Under a rail cart, an inductive switch looks down at steel targets set flush in the floor, and this part carries it. The switch is a 40 x 40 mm block, 118 high, with its sensing face 25 mm above the floor. Two M5 x 50 screws go right through it, 60 and 105 mm above that face. The cross beam that everything hangs from has its underside 170 mm above the face, and its edge is 10 mm past the switch's back. The cable leaves from the middle of the switch's top and must rise past that edge. Steel beside the sensing head would upset it. The load is only the switch's 0.3 kg and the cart's shaking. Sixty a year.

A straight piece of flat bar does this. It butts under the beam, behind the switch, and the cable rises clear in front of the beam's edge.

The M5 x 50 screws leave 10 mm after the 40 mm switch, so the bar is 10 thick and tapped: twice the thread's diameter, and no nuts to hold in a cramped place. At 50 wide it backs the whole 40 mm body.

It starts 45 mm above the sensing face, which keeps its steel away from the head and still leaves 15 mm below the lower screw. From there to the beam is 125 mm, the sawn length. S235 is ample for 0.3 kg and welds to the beam.

The part in build123d (millimetres):

```python
"""Limit bracket."""

from build123d import *

Y = Vector(0, 1, 0)
Z = Vector(0, 0, 1)
RAIL_H = 107
RAIL_PAD_T = 13
RAIL_TOP = RAIL_PAD_T + RAIL_H
DECK_Z = RAIL_TOP + 475
CROSS_H = 280
LIMIT_Z = RAIL_TOP + 25
LIMIT_HOLES = (60, 105)
LIMIT_BAR, LIMIT_BAR_FROM = (50, 10), 45  # the switch's head stands clear below its bracket
LIMIT_BAR_TO = DECK_Z - CROSS_H - LIMIT_Z


def on(origin, z_dir, x_dir=None):
    return Plane(origin=origin, x_dir=x_dir, z_dir=z_dir).location


with BuildPart() as bracket:
    with Locations((0, 0, LIMIT_BAR_FROM)):
        Box(*LIMIT_BAR, LIMIT_BAR_TO - LIMIT_BAR_FROM, align=(Align.CENTER, Align.MAX, Align.MIN))
    with Locations(*[on(Z * z, Y) for z in LIMIT_HOLES]):
        Hole(5 / 2)

result = bracket.part
```
